Design the last link of a robot arm: it carries the tool and houses the motor of the joint that turns it. Two a year.

Datum: the joint's plane; z toward the tool.
- Joint housing: 59.96 mm diameter, seated from z = 2 to 13. Five M3 threads at z = 7.5, at 50, 130, 198, 270 and 342°.
- Motor and electronics, 50 mm across, reach z = 49.
- A cover band, fixed to the link before, turns round this part and hides the screws up to z = 12.7. Here it is 67.8 mm inside and 70 mm outside.
- Tool face at z = 61.5, to ISO 9409-1-50-4-M6: four M6 on a 50 mm circle, 31.5 mm pilot, 6 mm dowel.
- Two push buttons with 10 mm ribbed bodies, 7 mm long, at z = 44.5, at 90 and 270°. Each needs a mark beside it.
- Load: a 2 kg tool; joint torque 9 Nm, 34 Nm peak. The motor's heat must get out.
- Outdoors.

Tool pilot and joint seat must run true to each other, so I turn this as one cup from 6061-T6 bar. Aluminium also leads the motor's heat out and holds tool threads that are used often.

The bore is 60 mm and the outside 70 mm, which leaves a 5 mm wall. Up to z = 13 the outside steps down to 67.2 mm, so the cover band runs 0.3 mm clear of it all round. Five countersunk M3 screws go in radially there. At 34 Nm each takes 34 / 0.030 / 5 = 227 N in shear.

The floor starts at z = 50, 1 mm beyond the electronics, and is 11.5 mm thick. That gives the M6 threads almost two diameters, and still leaves 7.5 mm under the 4 mm deep pilot. The threads go right through, so a tool screw that is too long would hit the electronics. Screw length must be marked on the tool. Open threads would also let rain onto the electronics, so tool screws go in with thread sealant, renewed at each tool change. Four M6 x 10 button-head screws come with the part and close the holes, with the same sealant, when no tool is fitted. They end 1.5 mm short of the floor's inner face.

The buttons press into plain 10 mm holes, each with a small drilled dot beside it. The holes alone don't keep rain out, so the buttons are bedded in silicone sealant. It is a neutral-cure one, as the acid kind would corrode the electronics.

CAD program (CadQuery, mm):

```python
"""Interface. The last link, which hides the motor of its own joint; z = 0 is that joint's plane."""

import math
import cadquery as cq

CLEARANCE = {2: 2.4, 2.5: 2.9, 3: 3.4, 4: 4.5, 5: 5.5, 6: 6.6, 8: 9.0}
SUNK_HEAD = 2.24  # ISO 10642 head, in diameters
LINK_L = (156.4, 128.4, 210.4, 210.4, 208.4, 105.9, 105.9, 61.5)
JOINT_R = (46, 46, 43, 43, 35, 35, 35)
BAND_T, BAND_GAP, COLLAR_T, SHELL_SCREW_Z = 1.1, 0.3, 2, 7.5
TOOL_WALL, TOOL_SCREW_R, TOOL_PILOT, TOOL_DOWEL = 11.5, 25, (31.5, 4), (6, 7)  # ISO 9409-1-50-4-M6
SMALL = dict(d=60, band=13, shell_angles=(130, 198, 270, 342, 50))


def polar(radius, angle):
    return radius * math.cos(math.radians(angle)), radius * math.sin(math.radians(angle))


def ring_of(radius, count, start=0):
    return [polar(radius, start + 360 * k / count) for k in range(count)]


def drill(radius, z, d, depth):
    """A cutter along X, from just outside the radius inwards."""
    return cq.Workplane("YZ", origin=(radius - depth, 0, z)).circle(d / 2).extrude(depth + 0.3)


def countersink(radius, z, m, depth, over=0.3):
    mouth, hole = SUNK_HEAD * m / 2 + over, CLEARANCE[m] / 2
    head = cq.Solid.makeCone(mouth, hole, mouth - hole, cq.Vector(radius + over, 0, z), cq.Vector(-1, 0, 0))
    return drill(radius, z, CLEARANCE[m], depth).union(cq.Workplane(obj=head))


def cut_radial(body, cutter, angles):
    for angle in angles:
        body = body.cut(cutter.rotate((0, 0, 0), (0, 0, 1), angle))
    return body


TOOL_SCREWS = ring_of(TOOL_SCREW_R, 4, 45)  # open to the electronics: screws go in with sealant, and M6 x 10 ones close them when no tool is fitted
BUTTON_D, BUTTON_Z, BUTTON_DOT = 10, 44.5, (2.5, 1)

r, bore, end = JOINT_R[6], SMALL["d"] / 2, LINK_L[7]
lip = r - BAND_T - BAND_GAP
pilot = TOOL_PILOT[0] / 2

module = (
    cq.Workplane("XZ")
    .polyline([
        (bore, COLLAR_T + 0.5), (bore + 0.5, COLLAR_T),
        (lip, COLLAR_T), (lip, SMALL["band"]), (r, SMALL["band"]),
        (r, end - 1), (r - 1, end),
        (pilot + 0.3, end), (pilot, end - 0.3),
        (pilot, end - TOOL_PILOT[1]), (0, end - TOOL_PILOT[1]),
        (0, end - TOOL_WALL), (bore, end - TOOL_WALL),
    ])
    .close()
    .revolve(360, (0, 0, 0), (0, 1, 0))
    .faces(">Z").workplane(origin=(0, 0, end))
    .pushPoints(TOOL_SCREWS).hole(6)
    .pushPoints([(TOOL_SCREW_R, 0)]).hole(*TOOL_DOWEL)
)
module = cut_radial(module, countersink(lip - 0.1, SHELL_SCREW_Z, 3, lip - bore + 0.5), SMALL["shell_angles"])
module = cut_radial(module, drill(r, BUTTON_Z, BUTTON_D, r - bore + 1), (90, 270))  # the buttons are bedded in neutral-cure silicone
module = cut_radial(module, drill(r, BUTTON_Z, *BUTTON_DOT), (60, 300))

result = module
```
